- Joins a prosthetic shank's frame to its ankle. Datum: mid-leg on the upper joint face; x forward, z up, in mm.
- Upper face: 48 wide, x = -6.5 to 22.5. M6 screws from below at x = 8, y = ±18; locating pins at y = ±8.
- Ankle: 12 mm axle at x = 28, z = -184.5, held against turning. The foot's cheeks stand 26 apart, with a 1 mm bush flange inside each.
- Toe-up stop: when the foot has turned 23° toe up, a flat in it, radial to the axle and 22 to 38 behind it, must land on this part with up to 2 kN.
- Two brake resistors, 21 × 16, and a thermal switch need cooling inboard. A 5 mm cable runs down outboard, held by a clip with one M3 screw.
- About 2.8 kN along the leg. Five a year.

The ankle lies up to 23 mm ahead of this piece's middle, so 2.8 kN along the leg bends it with up to 64 N·m. On the toe-up stop, 2 kN at up to 30 mm from the axle adds up to 60 N·m, which makes 124 N·m. The stress stays under 100 MPa, and 7075-T6 yields near 500. An I-beam puts the metal front and rear, where bending needs it. I mill it from 7075-T6, pocketed from both sides.

It is 48 mm wide at the screws and narrows to 23.8 mm at the ankle, which leaves 0.1 mm at each bush flange.

The web is 2.5 mm at the bottom and 5.75 mm higher up. The thicker part spreads the resistors' heat and gives their M3 screws enough thread. A hole near the top lets their leads through, and the outboard pocket shelters the cable.

A tail behind the eye reaches 30 mm from the axle to meet the toe-up stop, so the drive needn't. An M4 set screw from the front holds the axle.

The model, in CadQuery:

```python
"""Shank extension. An I-beam that flares to 48 wide under the frame (the "body" in the names below) and sets the ankle forward.

The origin is on the knee axis, 314 above the brief's datum.
"""

import math
import cadquery as cq

LEAD_IN = 0.3
SIDES = (-1, 1)
M3, M4 = 3, 4
M6_CLEAR = 6.6
POINT = math.tan(math.radians(20))  # a 140 degree drill's cone, for each mm of radius
SHANK_LEAN = 3
ANKLE_RANGE = (-20, 45)
ANKLE_AXIS = (28, -498.5)  # on the shank


class Hub(tuple):
    """A circle (x, y, radius) that an outline wraps round."""


def at(place, y=0):
    return place[0], y, place[1]


def point(frame, *xyz):
    return (frame * cq.Location(xyz)).toTuple()[0]


AXLE_D = 12
DOWEL_TIGHT = 3.98
DOWEL_IN = 5
DOWEL_DRILL_D, DOWEL_DRILL_IN = 3.8, DOWEL_IN + 0.6  # drilled before the hole is reamed
BODY_HALF = 24
BODY_END = -314
BODY_LOWER_FRONT = 22.5
BODY_LOWER_REAR = -6.5
JOINT_X, JOINT_SCREWS_Y, JOINT_DOWELS_Y = 8, 18, 8  # body to extension
JOINT_SCREWS = [(JOINT_X, side * JOINT_SCREWS_Y) for side in SIDES]
JOINT_DOWELS = [(JOINT_X, side * JOINT_DOWELS_Y, BODY_END) for side in SIDES]
EXT_HALF, EXT_EYE_R, EXT_REAR, FLARE_TOP, FLARE_R = 11.9, 14, BODY_LOWER_REAR, -338, 12
TAIL_REACH, TOE_UP = 30, cq.Location(at(ANKLE_AXIS), (0, ANKLE_RANGE[0] - SHANK_LEAN, 0))
EXT_TAIL = [(*point(TOE_UP, x, 0, z)[::2], r) for x, z, r in ((-15, 0, 6), (-TAIL_REACH, 0, 0.5), (0.5 - TAIL_REACH, -5, 2))]
EXT_SIDE = [Hub((*ANKLE_AXIS, EXT_EYE_R)), (35.5, -482, 12), (21.5, -345, 40), (BODY_LOWER_FRONT, -331), (BODY_LOWER_FRONT, BODY_END),
            (EXT_REAR, BODY_END), (EXT_REAR, -337, 6), (-11, -344, 4), (15.5, -481, 20), *EXT_TAIL]
EXT_FLARE = [(BODY_HALF, FLARE_TOP - 2.5, 3), (EXT_HALF, FLARE_TOP - 8, FLARE_R)]  # (y, z) of one side
EXT_SEAT, EXT_WEB, EXT_POCKET_R = -324.5, 1.25, 3.5
EXT_POCKET = [(20.5, -478, EXT_POCKET_R), (32.5, -478, EXT_POCKET_R), (19, -345, 20), (19.5, EXT_SEAT, EXT_POCKET_R), (-3.5, EXT_SEAT, EXT_POCKET_R),
              (-3.5, -339, 8), (-7.5, -345, 4)]
SINK_Y, SINK_END, LEAD_HOLE, LEAD_HOLE_D = 4.5, -428, (8, -335), 11
SINK_TILT = math.radians(81)
SINK = cq.Plane(origin=(5.8, SINK_Y, -345), xDir=(math.cos(SINK_TILT), 0, -math.sin(SINK_TILT)), normal=(0, 1, 0))  # x runs down the pocket's middle, and z inboard
RESISTORS_X = (29.5, 71.5)
SWITCH_X = 19
CLIP_AT = (80, 0.2)
CLIP_SCREW_Y = 3.5  # forward of the clip's middle
SINK_TAPS = [*[(x, 0) for x in (SWITCH_X, *RESISTORS_X)], (CLIP_AT[0], CLIP_AT[1] - CLIP_SCREW_Y)]


def outline(sketch, nodes):
    """Draws a closed wire through corners (x, y), rounded corners (x, y, radius) and Hubs, counterclockwise."""
    lines = []
    for a, b in zip(nodes, nodes[1:] + nodes[:1]):
        ra, rb = (n[2] if isinstance(n, Hub) else 0 for n in (a, b))
        angle = math.atan2(b[1] - a[1], b[0] - a[0]) + math.asin((ra - rb) / math.dist(a[:2], b[:2]))
        right = cq.Vector(math.sin(angle), -math.cos(angle))
        lines.append([cq.Vector(*a[:2]) + right * ra, cq.Vector(*b[:2]) + right * rb, cq.Vector(math.cos(angle), math.sin(angle))])
    for k, node in enumerate(nodes):
        before, after = lines[k - 1], lines[k]
        if len(node) > 2 and not isinstance(node, Hub):
            back = node[2] * math.tan(before[2].getAngle(after[2]) / 2)
            before[1], after[0] = before[1] - before[2] * back, after[0] + after[2] * back
    sketch = sketch.moveTo(lines[0][0].x, lines[0][0].y)
    for line, after in zip(lines, lines[1:] + lines[:1]):
        end, start = line[1], after[0]
        sketch = sketch.lineTo(end.x, end.y)
        if (start - end).Length > 1e-6:
            sketch = sketch.tangentArcPoint((start.x, start.y), relative=False)
    return sketch.close()


def along_y(nodes, y0, y1):
    """Extrudes an (x, z) outline from y0 up to y1."""
    return outline(cq.Workplane("XZ", origin=(0, y1, 0)), nodes).extrude(y1 - y0)


front = [(BODY_HALF, BODY_END), *EXT_FLARE, (EXT_HALF, ANKLE_AXIS[1] - 2 * EXT_EYE_R)]
front += [(-n[0], *n[1:]) for n in reversed(front)]
under_sink = [(a[0] + (b[0] - a[0]) * (SINK_END - a[1]) / (b[1] - a[1]), SINK_END, EXT_POCKET_R) for a, b in (EXT_POCKET[1:3], (EXT_POCKET[0], EXT_POCKET[-1]))]

beam = (
    along_y(EXT_SIDE, -BODY_HALF, BODY_HALF)
    .intersect(outline(cq.Workplane("YZ", origin=(-30, 0, 0)), front).extrude(90))
    .cut(along_y(EXT_POCKET, -BODY_HALF, -EXT_WEB))
    .cut(along_y(EXT_POCKET, SINK_Y, BODY_HALF))
    .cut(along_y(EXT_POCKET[:2] + under_sink, EXT_WEB, SINK_Y))
)

# ankle axle, and the tapped hole that meets it from the front
beam = (
    beam.copyWorkplane(cq.Workplane("XZ", origin=at(ANKLE_AXIS, -EXT_HALF)))
    .cskHole(AXLE_D, AXLE_D + 2 * LEAD_IN, 90, 2 * EXT_HALF)
    .copyWorkplane(cq.Workplane("YZ", origin=at(ANKLE_AXIS)))
    .circle(M4 / 2)
    .cutBlind(EXT_EYE_R + 1)
)

# lead hole, and the tapped holes for the switch, the resistors and the clip
beam = (
    beam.copyWorkplane(cq.Workplane("XZ", origin=at(LEAD_HOLE, -EXT_WEB)))
    .hole(LEAD_HOLE_D, SINK_Y + EXT_WEB)
    .copyWorkplane(cq.Workplane(SINK))
    .pushPoints(SINK_TAPS)
    .hole(M3, SINK_Y + EXT_WEB)
)

# joint to the body
beam = (
    beam.copyWorkplane(cq.Workplane("XY", origin=(0, 0, BODY_END)))
    .pushPoints(JOINT_SCREWS)
    .hole(M6_CLEAR, BODY_END - EXT_SEAT)
)
dowel_hole = (
    cq.Workplane("XZ")
    .polyline([
        (0, 0),
        (DOWEL_TIGHT / 2 + LEAD_IN, 0),
        (DOWEL_TIGHT / 2, -LEAD_IN),
        (DOWEL_TIGHT / 2, -DOWEL_IN),
        (DOWEL_DRILL_D / 2, -DOWEL_IN),
        (DOWEL_DRILL_D / 2, -DOWEL_DRILL_IN),
        (0, -DOWEL_DRILL_IN - DOWEL_DRILL_D / 2 * POINT),
    ])
    .close()
    .revolve(360, (0, 0), (0, 1))
)
for p in JOINT_DOWELS:
    beam = beam.cut(dowel_hole.translate(p))

result = beam
```
